An electric actuator raises a mower's cutting deck by pushing forward on a crank. Its rear end needs an anchor on the frame rail.

All positions are from the actuator's rear pin:

- The rail's flat steel top lies 34 mm below and runs front to rear.
- The pin is an 8 mm shoulder screw lying across the machine.
- The actuator's fork straddles the anchor. Its slot is 6.4 mm wide and closes 11 mm ahead of the pin.
- The actuator points forward, up to 9 degrees above level, and swings a few degrees as it works.
- It pushes with 1,500 N, 2,000 at peak, so the anchor is driven rearward.

The place is open to rain and clippings. We need 1,200 a year.

The fork's slot sets the thickness: 6 mm plate leaves 0.4 mm of play, or 0.24 mm with some 0.08 mm of powder on each face. The hole is 8.2 mm, and at 2,000 N the pin bears on it with 2,000 / (8 × 6) = 42 MPa.

The push tries to tip the lug backwards, so its foot is 40 mm long, 8 mm ahead of the pin and 32 mm behind. The moment at the rail is 2,000 N × 34 mm = 68 N m. Over a 6 × 40 mm foot that is 68,000 / 1,600 = 43 MPa, low for S235 and its weld. The rear edge slopes up from the heel, because the moment falls towards the pin.

The front edge stays 8 mm from the pin, 3 mm short of the slot's closed end, and the top corners are rounded. It is a flat laser-cut blank, welded upright on the rail and powder coated with the frame. The hole is plugged for the coating, as powder in it would leave the pin only 8.2 - 2 × 0.08 - 8 = 0.04 mm of play; the bare hole is greased when the pin goes in.

The part in CadQuery (millimetres):

```python
"""Actuator lug. The origin is the pin."""

import cadquery as cq

CUT_PLAY = 0.2  # of a pin or tab in a laser-cut hole
LUG_T = 6
RAIL_TOP = 338
ACTUATOR_PIN = (-143, 372)
LUG_SHOULDER = (8, 20)

foot = RAIL_TOP - ACTUATOR_PIN[1]
lug = (
    cq.Workplane("YZ")
    .polyline([(-8, foot), (32, foot), (6, 10), (-8, 10)])
    .close()
    .moveTo(0, 0)
    .circle((LUG_SHOULDER[0] + CUT_PLAY) / 2)
    .extrude(LUG_T / 2, both=True)
)
lug = lug.edges("|X").edges(">Z").edges(">Y").fillet(10)
lug = lug.edges("|X").edges("<Y").edges(">Z").fillet(8)

result = lug
```
